A slide's carriage has to break a light beam near the home end of its travel. Design the flag that does it.

Take x = 0 midway between two M2.5 threads in the carriage's side, 6 apart along the travel, with x toward home. The side face is z = 0, outward positive; y is height from the holes. The carriage ends at x = 7.5. When it stands on its home stop, the sensor's fork begins at x = 13.3 and the beam is at x = 16.3, z = -2. The fork's slot spans y = -1 to 5 and z = -4 to 2, open toward the screw. A wall closes it off at x = 19.6.

The beam must already be broken 1.2 before the stop. The switching point needs adjustment, but no setting may let the flag hit fork or wall. There is no load beyond handling. 1,500 a year, dry indoor use.

The flag lies flat on the carriage, then has to drop into the slot beyond the carriage's end. One bend does that in 1 mm DC01 steel, laser-cut and blackened.

The plate is 6 mm wide and stops at x = 12.7, 0.6 short of the fork. Only the blade, with the bend that joins it, goes on, to x = 18.7. It stands on edge at y = 2 to 3, inside the slot, and reaches down to z = -3.1, past the beam. At the stop its tip is 2.4 mm beyond the beam, so the beam is broken in time.

Two slots take the screws, with a 1 mm web between them. The web meets the front screw after 0.3 mm of forward adjustment, which still leaves 0.3 mm to the fork and 0.6 to the wall. Backward there are 1.5 mm before the blade's root, at x = 9, meets the carriage's end, but beyond about 1 mm the beam breaks too late. A single long slot would let a careless setting run the plate into the sensor.

The model, in CadQuery:

```python
"""Flag."""

import cadquery as cq

SIDE_HOLE_PITCH = 6
FLAG_T, FLAG_W, FLAG_BEND_R, FLAG_CORNER = 1, 6, 0.5, 0.8
FLAG_TAIL, FLAG_END, FLAG_SLOT, FLAG_BEND = -8, 12.7, (12.5, 2.7), (9, 13.9)
FLAG_TIP, BLADE_H, BLADE_FOOT = 18.7, 4.1, 3.5
FLAG_SCREW, FLAG_AHEAD = 2.5, 0.3           # a web under the front screw's head keeps the flag off the sensor


def blade_outline():
    """The flag's blade as (x, z) corners, from the bend downward."""
    (first, last), root, foot = FLAG_BEND, -FLAG_BEND_R, FLAG_T - BLADE_H
    return [(first, root), (first, root - 1.2 * FLAG_T), (FLAG_END, root - 1.2 * FLAG_T), (FLAG_TIP - BLADE_FOOT, foot),
            (FLAG_TIP, foot), (FLAG_TIP, FLAG_T), (last + 0.9 * FLAG_T, FLAG_T), (last + FLAG_T / 2, root)]


def flag_blade():
    return (
        cq.Workplane("XZ", origin=(0, FLAG_W / 2, 0))
        .polyline(blade_outline()).close()
        .extrude(FLAG_T)
        .edges("|Y and >X").fillet(FLAG_CORNER)
    )


def flag_plate():
    (first, last), side = FLAG_BEND, FLAG_W / 2
    tangent = side - FLAG_T - FLAG_BEND_R
    (length, width), web = FLAG_SLOT, (SIDE_HOLE_PITCH - FLAG_SCREW) / 2 - FLAG_AHEAD
    plate = (
        cq.Workplane("XY")
        .polyline([(FLAG_TAIL, -side), (FLAG_END, -side), (FLAG_END, 0), (last, tangent), (first - FLAG_T, tangent),
                   (first - FLAG_T, side), (FLAG_TAIL, side)]).close()
        .extrude(FLAG_T)
        .edges("|Z and (<X or <Y)").fillet(FLAG_CORNER)
        .pushPoints([(first - FLAG_T / 2, tangent)])      # bend relief
        .circle(FLAG_T / 2)
        .cutBlind(FLAG_T)
    )
    for start, end in ((-length / 2, web - FLAG_T), (web, length / 2)):
        plate = plate.pushPoints([((start + end) / 2, 0)]).slot2D(end - start, width).cutBlind(FLAG_T)
    return plate


def flag_bend():
    (first, last), outer = FLAG_BEND, FLAG_BEND_R + FLAG_T
    axis = (first, FLAG_W / 2 - outer, -FLAG_BEND_R)
    quarter = cq.Workplane("YZ", origin=axis).rect(outer, outer, centered=False).extrude(last - first)
    return (
        cq.Workplane("YZ", origin=axis)
        .circle(outer)
        .circle(FLAG_BEND_R)
        .extrude(last - first)
        .intersect(quarter)
    )


result = flag_plate().union(flag_bend()).union(flag_blade())
```
